Every wheel station of a tracked carrier has a fixed crosswise axle with a wheel on each end. This part holds the axle in its carrier.
- Axle: 19.97 mm in diameter, slid in by hand and replaceable.
- Carrier: a 40 mm square steel tube with 2.5 mm walls, crossed at right angles. Its holes can be drilled to suit.
- The nearest bearing's inner ring, 20 mm bore and 28.6 mm outside, bears against each end of the part. The two rings are 52 mm apart, centred on the carrier.
- M10 end bolts clamp the whole stack with about 25 kN.
- Wheel load: up to 3.6 kN per station.
- The bearing seals must not be touched.
- 800 a year.

Two 2.5 mm tube walls alone would be a poor seat for an axle, so a bush crosses the tube and is welded to both. S235 welds well and is strong enough here.

It is turned from bar, 52 mm long, so that 6 mm stands out on each side of the tube and its ends space the bearings. The outside is 27.8 mm, just under the 28.6 mm inner rings, so it presses on the rings and stays off the seals.

Clamping is the main load. The ring's bore corner is rounded by about 1 mm, so each end face bears from 22 mm in diameter out to its own 0.5 mm chamfer at 26.8 mm. That is about 184 mm², so 25 kN gives 136 MPa, and S235 bar of this thickness yields at 225 MPa.

The bore is 20 mm, an easy slip over the 19.97 mm axle. Welding pulls a thin bush out of round, so the bore is reamed to size afterwards.

CAD program (CadQuery, mm):

```python
"""Axle sleeve. The axle lies along z; one end is on z = 0, and the carrier's middle is at z = 26."""

import cadquery as cq

LEAD_IN = 0.5
WHEEL_HUB_V = (26, 68)
AXLE_SLEEVE_D = 27.8
AXLE_SLEEVE_BORE = 20


def bush(bore, outside, length):
    return (
        cq.Workplane("XY")
        .circle(outside / 2)
        .circle(bore / 2)
        .extrude(length)
        .faces("<Z or >Z")
        .edges()
        .chamfer(LEAD_IN)
    )


AXLE_SLEEVE = (AXLE_SLEEVE_BORE, AXLE_SLEEVE_D, 2 * WHEEL_HUB_V[0])

result = bush(*AXLE_SLEEVE)
```
